We need the upright of a floor-standing misting tower, 300 a year. It carries the head and houses pump, hoses and supply, all fitted from behind. Heights are from its foot, x from its centre.

- Inside: a catch tank 195.2 wide, 89.2 deep, whose sponge band needs a 4.2 mm gap all round.
- Front: the head's four M6 studs at x ±70, heights 1,327 and 1,577; the head's top is at 1,685. Grommets with lips of 17, 25 and 33 mm stand out behind the head at (20, 1,383), (58, 1,383) and (-45, 1,397). Two M12 hose fittings sit at x 0, heights 422 and 499.
- Left side: mains inlet, body 27.4 × 47.4 (upright), centred 55 behind the front face at height 62; its M3 screws are 40 apart, level.
- Rear: removable cover, M4 screws at x ±94, heights 40 to 1,560 every 380.
- Welded on, with no holes needed: inside the foot a 3 mm flange, which bolts to the base plate; inside the top a 1.2 mm cap; on the front wall's inner face ten M4 studs, for earth, supply and pump.

Worst load is a 57 N push 1.5 m up. The air indoors holds traces of chlorine.

The tank and its band set the inside at 203.6 × 97.6 mm. In 1.2 mm DC01 sheet that makes a channel 206 × 100 mm outside, laser cut, folded, welded to its flange, cap and studs, and only then powder coated against the chlorine, with the studs masked. The back stays open for fitting out, with two 20 mm lips turned inward to carry the cover.

The push gives 86 N m at the foot. The section modulus is about 10,000 mm³, so the stress stays under 10 MPa, and the cover closes the channel against twist.

At 1,600 mm long, the column passes the upper head studs by 23 mm and stays below the head's top. Stud holes are 6.6 mm. The grommets get holes of 24, 32 and 40 mm, which clear their lips by 3.5 mm all round, and the hose fittings get 12.5 mm.

The lips have ten 5.4 mm holes for pressed-in M4 nuts, because 1.2 mm is too thin to tap well. The inlet's 28 × 48 mm window has two 4.2 mm holes for M3 nuts of the same kind.

The model, in CadQuery:

```python
"""Column. z = 0 is its foot; the heights among the constants are from the floor, which lies DECK lower."""

from math import radians, tan
import cadquery as cq

CLEAR = {3: 3.4, 4: 4.8, 6: 6.6, 8: 9, 10: 11, 12: 12.5}
CLINCH_HOLE = {3: 4.2, 4: 5.4}
THIN = 1.2
BEND_R = 1.5
BASE_T = 5
FOOT_H = 8
DECK = FOOT_H + BASE_T
COLUMN_W = 206
COLUMN_D, COLUMN_L, LIP = 100, 1600, 20
COVER_SCREWS = (188, 380, 2, 5)
ENTRY_Z, SPOUT_Z, BULKHEAD = 512, 435, 12
INLET_Y, INLET_Z, INLET_CUT, INLET_SCREWS = 55, 75, (28, 48), 40  # IEC 60320 C14 module
HEAD_BOLTS, HEAD_BOLTS_Z, GROMMET_ROOM = (140, 250), 1465, 5
CHAMBER_Y, CHAMBER_Z = -120, 1430
DRAIN_X = 20
DRAIN_Y = 33
BOSS_DOWN = 12
STANDPIPE_X = 58
DOCK = (35, 30)
DOCK_FRONT = 14
DOCK_GAP = 1
PIPE_DOWN = 20
PIPE_FALL = 1
GROMMET_HOLE, BIG_GROMMET_HOLE = 14, 22
HARNESS_GROMMET, HARNESS_AT = (30, 24), (-45, 1410)  # hole and bore: the harness goes through with its plugs on

# where the head's two pipes start
PIPE_Y = CHAMBER_Y + DRAIN_Y + DOCK[0] - DOCK_FRONT
PIPE_Z = CHAMBER_Z - BOSS_DOWN - DOCK_GAP - PIPE_DOWN
HOSE_PORTS = [(x, PIPE_Z + PIPE_Y * tan(radians(PIPE_FALL))) for x in (DRAIN_X, STANDPIPE_X)]  # the pipes fall toward the column
GROMMETS = list(zip((GROMMET_HOLE, BIG_GROMMET_HOLE, HARNESS_GROMMET[0]), (*HOSE_PORTS, HARNESS_AT)))

lip = COLUMN_W / 2 - LIP

# bent sheet, open at the back between the lips
column = (
    cq.Workplane("XY")
    .box(COLUMN_W, COLUMN_D, COLUMN_L, centered=(True, False, False))
    .edges("|Z")
    .fillet(BEND_R + THIN)
    .faces("<Z or >Z")
    .shell(-THIN)
)
opening = (
    cq.Workplane("XY", origin=(0, COLUMN_D, 0))
    .box(2 * lip, 4 * THIN, COLUMN_L, centered=(True, True, False))
)
column = column.cut(opening)

# front: bulkheads, head bolts and grommets
bulkheads = (
    cq.Workplane("XZ", origin=(0, 0, -DECK))
    .pushPoints([(0, ENTRY_Z), (0, SPOUT_Z)])
    .circle(CLEAR[BULKHEAD] / 2)
    .extrude(-THIN)
)
head_bolts = (
    cq.Workplane("XZ", origin=(0, 0, HEAD_BOLTS_Z - DECK))
    .rarray(*HEAD_BOLTS, 2, 2)
    .circle(CLEAR[6] / 2)
    .extrude(-THIN)
)
column = column.cut(bulkheads).cut(head_bolts)
for d, at in GROMMETS:
    column = column.cut(
        cq.Workplane("XZ", origin=(0, 0, -DECK))
        .center(*at)
        .circle(d / 2 + GROMMET_ROOM)
        .extrude(-THIN)
    )

# back: cover screws
cover_holes = (
    cq.Workplane("XZ", origin=(0, COLUMN_D, COLUMN_L / 2))
    .rarray(*COVER_SCREWS)
    .circle(CLINCH_HOLE[4] / 2)
    .extrude(THIN)
)
column = column.cut(cover_holes)

# side: power inlet
inlet = cq.Workplane("YZ", origin=(-COLUMN_W / 2, INLET_Y, INLET_Z - DECK))
inlet_cut = inlet.rect(*INLET_CUT).extrude(THIN).edges("|X").fillet(1)
inlet_holes = (
    inlet.pushPoints([(-INLET_SCREWS / 2, 0), (INLET_SCREWS / 2, 0)])
    .circle(CLINCH_HOLE[3] / 2)
    .extrude(THIN)
)
column = column.cut(inlet_cut).cut(inlet_holes)

result = column
```
